- Connects a gearbox shaft to a model-car wheel with a 12 mm hexagon drive.
- Datum: gearbox face, outward positive.
- The shaft is 5.97 mm in diameter and ends at 19.5. A flat, 5.5 mm across, runs from 7.5 to the end.
- A retaining clip, 11 mm across, turns with the shaft and reaches out to 5.35.
- The wheel's hub seats at 24.5. Its socket, 12.2 mm across flats, covers 19.5 to 24.5.
- An M4 screw holds the wheel and enters 4 mm past the seat.
- Torque up to 0.98 N·m in both directions; wheel load 15 N.
- Must come off with hand tools; used indoors. 8,000 a year.

The wheel needs a 12 mm hexagon, so the part starts as 12 mm hexagon brass bar. No flats need milling; both ends are turned and the threads cut.

It is 18 mm long, from 6.5 to 24.5 mm, which leaves over 1 mm to the clip. The outer end keeps the hexagon. The inner 11 mm is turned to 11 mm diameter, where two M3 set screws press on the shaft's flat. The wall there is 2.5 mm and the flat lies 2.5 mm from the axis, so a 3 mm screw ends level with the surface.

Under 0.98 N·m the flat pushes on the edge of the screw tips. The flat point of an M3 set screw is 2 mm across, so this edge is 1 mm off centre. That is 980 N, or about 490 N per screw, which is why there are two.

The 6 mm bore is 13.5 mm deep and takes the whole shaft end. Beyond it 4.5 mm of M4 thread remains for the wheel screw.

The part in build123d (millimetres):

```python
"""Coupling. z = 0 is its inner end, 6.5 mm out from the gearbox face; z points outward."""

from build123d import *

HEX_AF = 12
COUPLING_L, COUPLING_D, COUPLING_NECK, COUPLING_BORE_L = 18, 11, 11, 13.5
SET_SCREW_Z = (3.5, 8.2)
SHAFT_D = 6


def turned(points):
    """A half section of (radius, z) points, to revolve about z."""
    with BuildSketch(Plane.XZ) as section:
        with BuildLine():
            Polyline(*points, close=True)
        make_face()
    return section.sketch


with BuildPart() as coupling:
    with BuildSketch():
        RegularPolygon(HEX_AF / 2, 6, major_radius=False)
    extrude(amount=COUPLING_L)
    r, bore = COUPLING_D / 2, SHAFT_D / 2
    revolve(turned([(bore + 0.3, 0), (r - 0.4, 0), (r, 0.4), (r, COUPLING_NECK), (6, COUPLING_NECK), (7, COUPLING_NECK + 1), (7, COUPLING_L - 1.2), (5.8, COUPLING_L),
                    (2, COUPLING_L), (2, COUPLING_BORE_L), (bore, COUPLING_BORE_L), (bore, 0.3)]), Axis.Z, mode=Mode.INTERSECT)  # M4 in the hexagon end
    with Locations(*[(0, r, z) for z in SET_SCREW_Z]):  # M3
        Cylinder(1.5, COUPLING_D, rotation=(90, 0, 0), mode=Mode.SUBTRACT)

result = coupling.part
```
